Lower half of the housing for a Wi-Fi camera slung under a toy drone. Datum: centre of the joint with the upper half, z up, y forward.
- Upper half: 21 x 34 mm at the joint, corners R5.
- Camera board: 17 x 25 x 0.8 mm, centred at y −1.5, underside at z −2.4, holes at y ±7. Bosses above press on it there, and 1.4 mm screws with 2.7 mm heads come up from below into them.
- Lens: 7 mm barrel on the y axis, standing out 1 mm at the front; its block reaches down to z −3.7.
- Lead: 2.4 mm relief leaving on the left at y 9, z 0, with a collar inside.
- The camera gives off about 0.9 W.
- It may be bumped in a rough landing, so nothing should snag.
- Volume: 100,000 a year.

The screws can do two jobs here. Two hollow posts rise from the floor to the board's underside at z −2.4, so the same screws clamp the board and hold the case on. Their heads sit in pockets 3 mm wide inside the posts, where they can't scrape.

The case is a tray 5 mm deep with 1 mm walls, which leaves 0.3 mm under the lens block. It is moulded in ABS, stiff enough at this size and cheap at the volume. The sides taper 3 degrees, and the bottom edge is rounded to 3 mm, so it slides over an obstacle and leaves the mould easily.

Lens and lead leave at the joint. Each gets a half-round notch, 7.2 and 2.6 mm across, with the other half in the upper piece, so no side slide is needed. The lead's collar stays inside and takes the pull.

Three slots, 12 x 1.4 mm, let out the heat through the floor.

The model, in FreeCAD:

```python
"""Camera case."""

import math

import FreeCAD as App
import Part
from FreeCAD import Vector

SMALL_WALL = 1
DRAFT = 1
SMALL = dict(clear=1.6, head=2.7)
CAMERA_W, CAMERA_L, CAMERA_H, CAMERA_SCREWS, CAMERA_LENS_D = 21, 34, 10, 14, 7
CAMERA_BOARD_Z = -1.6
CAMERA_BOARD_T = 0.8
CAMERA_LEAD_Y = 9
RELIEF_D = 2.4


def post(d, start, end, draft=DRAFT):
    """A round post or core pin, d across at start, that widens toward end."""
    height = abs(end - start)
    return Part.makeCone(
        d / 2,
        d / 2 + height * math.tan(math.radians(draft)),
        height,
        Vector(0, 0, start),
        Vector(0, 0, math.copysign(1, end - start)),
    )


def camera_screws():
    return [(0, CAMERA_SCREWS / 2), (0, -CAMERA_SCREWS / 2)]


def rounded_rectangle(width, length, radius, z):
    x, y = width / 2, length / 2
    cx, cy = x - radius, y - radius
    k = radius * math.sqrt(0.5)

    def line(x1, y1, x2, y2):
        return Part.LineSegment(Vector(x1, y1, z), Vector(x2, y2, z)).toShape()

    def arc(x1, y1, xm, ym, x2, y2):
        return Part.Arc(Vector(x1, y1, z), Vector(xm, ym, z), Vector(x2, y2, z)).toShape()

    return Part.Wire([
        line(-cx, -y, cx, -y),
        arc(cx, -y, cx + k, -cy - k, x, -cy),
        line(x, -cy, x, cy),
        arc(x, cy, cx + k, cy + k, cx, y),
        line(cx, y, -cx, y),
        arc(-cx, y, -cx - k, cy + k, -x, cy),
        line(-x, cy, -x, -cy),
        arc(-x, -cy, -cx - k, -cy - k, -cx, -y),
    ])


def camera_body(side, grow):
    width, length, radius = CAMERA_W + 2 * grow, CAMERA_L + 2 * grow, 5 + grow
    height = CAMERA_H / 2 + grow
    inset = height * math.tan(math.radians(3))
    body = Part.makeLoft([
        rounded_rectangle(width, length, radius, 0),
        rounded_rectangle(width - 2 * inset, length - 2 * inset, radius - inset, side * height),
    ], True, True)
    edges = [e for e in body.Edges if abs(e.CenterOfMass.z - side * height) < 0.01]
    return body.makeFillet((1.6 if side > 0 else 3) + grow, edges)


def camera_notches():
    """Ways for the lens and the lead, half in each half of the case."""
    return [
        Part.makeCylinder((CAMERA_LENS_D + 0.2) / 2, 4, Vector(0, CAMERA_L / 2 - 2, 0), Vector(0, 1, 0)),
        Part.makeCylinder((RELIEF_D + 0.2) / 2, 4, Vector(-CAMERA_W / 2 - 2, CAMERA_LEAD_Y, 0), Vector(1, 0, 0)),
    ]


def camera_half(side):
    half = camera_body(side, 0).cut(camera_body(side, -SMALL_WALL))
    for notch in camera_notches():
        half = half.cut(notch)
    return half


CAMERA_SCREW_Z = CAMERA_BOARD_Z - CAMERA_BOARD_T - SMALL_WALL


def camera_pockets():
    return [
        post(SMALL["head"] + 0.3, CAMERA_SCREW_Z, -CAMERA_H / 2).translated(Vector(x, y, 0))
        for x, y in camera_screws()
    ]


def slot(length, width, y):
    """A round-ended slot along x, cut down from z = 0."""
    r = width / 2
    cx = length / 2 - r
    wire = Part.Wire([
        Part.LineSegment(Vector(-cx, y - r, 0), Vector(cx, y - r, 0)).toShape(),
        Part.Arc(Vector(cx, y - r, 0), Vector(cx + r, y, 0), Vector(cx, y + r, 0)).toShape(),
        Part.LineSegment(Vector(cx, y + r, 0), Vector(-cx, y + r, 0)).toShape(),
        Part.Arc(Vector(-cx, y + r, 0), Vector(-cx - r, y, 0), Vector(-cx, y - r, 0)).toShape(),
    ])
    return Part.Face(wire).extrude(Vector(0, 0, -CAMERA_H))


def make_camera_case():
    case = camera_half(-1)
    for x, y in camera_screws():
        boss = post(SMALL["head"] + 0.3 + 2 * SMALL_WALL, CAMERA_SCREW_Z + SMALL_WALL, SMALL_WALL - CAMERA_H / 2)
        case = case.fuse(boss.translated(Vector(x, y, 0)))
    case = case.removeSplitter()
    for x, y in camera_screws():
        case = case.cut(Part.makeCylinder(SMALL["clear"] / 2, CAMERA_H, Vector(x, y, -CAMERA_H)))
    for pocket in camera_pockets():
        case = case.cut(pocket)
    for y in (-3, 0, 3):
        case = case.cut(slot(12, 1.4, y))
    return case.removeSplitter()


result = make_camera_case()
Part.show(result)
```
